This is the union nut that holds a hand-operated dispenser pump on its bottle adapter. Tight, it clamps the pump; slack, it lets the pump swivel so that the spout faces any way.

Take the adapter's rim as datum, up positive.
- Adapter: GL45 outside thread, 45 x 4, from -12.5 mm to 0. A wider shoulder starts at -12.5 mm.
- Pump: a PTFE flange 41.5 mm across lies on the rim from 0 to 3.5 mm. Above it a journal, 35 mm across, runs up to 5.9 mm, where the pump's housing begins and keeps the nut captive.

Fingers tighten it to about 1.5 N m. A user may push with 20 N on the nozzle, 150.5 mm from the axis, or jerk the pump upwards with 40 N. The flange must not rock. Expect splashes of acid, bleach and ethanol, and steam at 121 °C. Yearly quantity: 20,000.

Rocking sets the duty. A push of 20 N at 150.5 mm makes 3.0 N m. Tightening to 1.5 N m clamps with about 167 N (1.5 N m / (0.2 x 45 mm), with 0.2 as an assumed friction factor). Acting 20.75 mm from the flange's edge, that resists 3.5 N m.

The nut is moulded in PP, which bears the steam and the splashes, on a core that unscrews from the thread. The thread is 12 mm long, or three turns.

Above it a plain recess, 42 mm across, lets the flange turn with 0.25 mm to spare all round. A 2 mm ceiling with a 35.4 mm hole pulls on the flange. The bearing ring is 368 mm², so the clamp presses the PTFE with only 0.45 MPa.

Twenty ribs, 52 mm across, give the fingers hold. 17 mm high, the nut stays 1 mm above the adapter's shoulder and 0.4 mm below the housing, so neither takes the clamp force.

The model, in FreeCAD:

```python
"""Base. Above the thread, the pump's flange turns in a plain recess. z = 0 is the nut's lower end, 11.5 mm below the adapter's rim."""

import math

import FreeCAD as App
import Part
from FreeCAD import Vector

DRAFT = 0.5
GL45 = (45, 4)
RIB_D, RIB_W, RIBS, RING_D = 52, 3.6, 20, 50.2
BASE_H, BASE_DEPTH, BASE_THREAD_L, BASE_RIB_FROM = 17, 15, 12, 1.5
FLANGE_D = 41.5
JOURNAL_D = 35


def half_section(*points, rounds=None):
    """Half the section of a round piece, from (radius, height); rounds gives a radius for the corners of that number."""
    rounds = rounds or {}
    corners = [Vector(x, 0, z) for x, z in points]
    starts, ends, arcs = list(corners), list(corners), {}
    for i, radius in rounds.items():
        corner = corners[i]
        back = (corners[i - 1] - corner).normalize()
        ahead = (corners[(i + 1) % len(corners)] - corner).normalize()
        half_angle = back.getAngle(ahead) / 2
        reach = radius / math.tan(half_angle)
        starts[i] = corner + back * reach
        ends[i] = corner + ahead * reach
        middle = corner + (back + ahead).normalize() * (radius / math.sin(half_angle) - radius)
        arcs[i] = Part.Arc(starts[i], middle, ends[i]).toShape()

    edges = []
    for i in range(len(corners)):
        edges.append(Part.LineSegment(ends[i - 1], starts[i]).toShape())
        if i in arcs:
            edges.append(arcs[i])
    return Part.Face(Part.Wire(edges))


def grip_ribs(count, across, width, height, start=0):
    def rectangle(inset, z):
        x1, x2 = across / 2 - 1.6 + inset, across / 2 - inset
        y = width / 2 - inset
        return Part.makePolygon([Vector(x1, -y, z), Vector(x2, -y, z), Vector(x2, y, z),
                                 Vector(x1, y, z), Vector(x1, -y, z)])

    inset = height * math.tan(math.radians(DRAFT))
    rib = Part.makeLoft([rectangle(0, start), rectangle(inset, start + height)], True, True)
    return [rib.rotated(Vector(0, 0, 0), Vector(0, 0, 1), i * 360 / count) for i in range(count)]


r, thread, recess, hole = RING_D / 2, GL45[0] / 2, FLANGE_D / 2 + 0.25, JOURNAL_D / 2 + 0.2
section = half_section((thread + 0.4, 0), (r - 0.6, 0), (r, 0.8), (r - 0.15, BASE_H), (hole, BASE_H), (hole, BASE_DEPTH), (recess, BASE_DEPTH),
                       (recess + 0.05, BASE_THREAD_L), (thread, BASE_THREAD_L), (thread, 0.4), rounds={6: 0.2, 8: 0.4})
base = section.revolve(Vector(0, 0, 0), Vector(0, 0, 1), 360)
base = base.multiFuse(grip_ribs(RIBS, RIB_D, RIB_W, BASE_H - BASE_RIB_FROM - 0.2, start=BASE_RIB_FROM))

result = base.removeSplitter()
Part.show(result)
```
